Return rollers hold up the slack run of two conveyor chains in a wet crate washer. Each of these rollers hangs between two side plates fixed to a wall. One plate design has to serve every wall.

- Datum: the roller's axis. The wall's face is 73 mm away.
- The roller turns on a sleeve 56 mm long, which an M10 bolt clamps between the two plates.
- The roller is 54 mm wide, with 92 mm flanges and a 76 mm tread. The chain runs on top of the tread, and is 42 mm wide.
- One of the walls is cut away from 17 mm above the axis upward.
- Load per roller: up to 18 N of chain and roller.
- Water, grit and disinfectant all day.
- Quantity: 480 a year.

A load of 18 N asks for almost no strength, so shape and cost lead. I use a flat 3 mm plate of 304, laser-cut and welded on edge to the wall, with no fold and no hand.

The plate is 76 mm wide, as wide as the tread is high. Its upper edge is then about level with the chain's running surface, and gives a wandering link little to catch on. On the wall that is cut away, 55 mm of that width still meets metal, enough for a sound seam.

The 11 mm hole takes the M10 bolt. The plate runs 22 mm past the axis, so the bolt head and nut bear fully, while the end stays inside the 46 mm radius of the roller's flange. The two free corners are rounded to 12 mm.

The part in build123d (millimetres):

```python
"""Roller cheek."""

from build123d import *

BRACKET = 3  # arms, gussets, roller cheeks
CLEAR = {4: 4.5, 5: 5.5, 6: 6.6, 8: 9, 10: 11, 12: 13.5, 16: 18}  # clearance holes
ROLLER_OUT = 73  # end rollers, from the end plates and the tank's end wall
CHEEK_W, CHEEK_NOSE = 76, 22


def span(x, y, z):
    """A block between two values on each axis."""
    x, y, z = sorted(x), sorted(y), sorted(z)
    return Solid.make_box(x[1] - x[0], y[1] - y[0], z[1] - z[0], Plane((x[0], y[0], z[0])))


reach = ROLLER_OUT
wide = CHEEK_W

with BuildPart() as plate:
    add(span((-CHEEK_NOSE, reach), (-wide / 2, wide / 2), (-BRACKET / 2, BRACKET / 2)))
    fillet(plate.edges().filter_by(Axis.Z).group_by(Axis.X)[0], 12)
    Hole(CLEAR[10] / 2)

result = plate.part
```
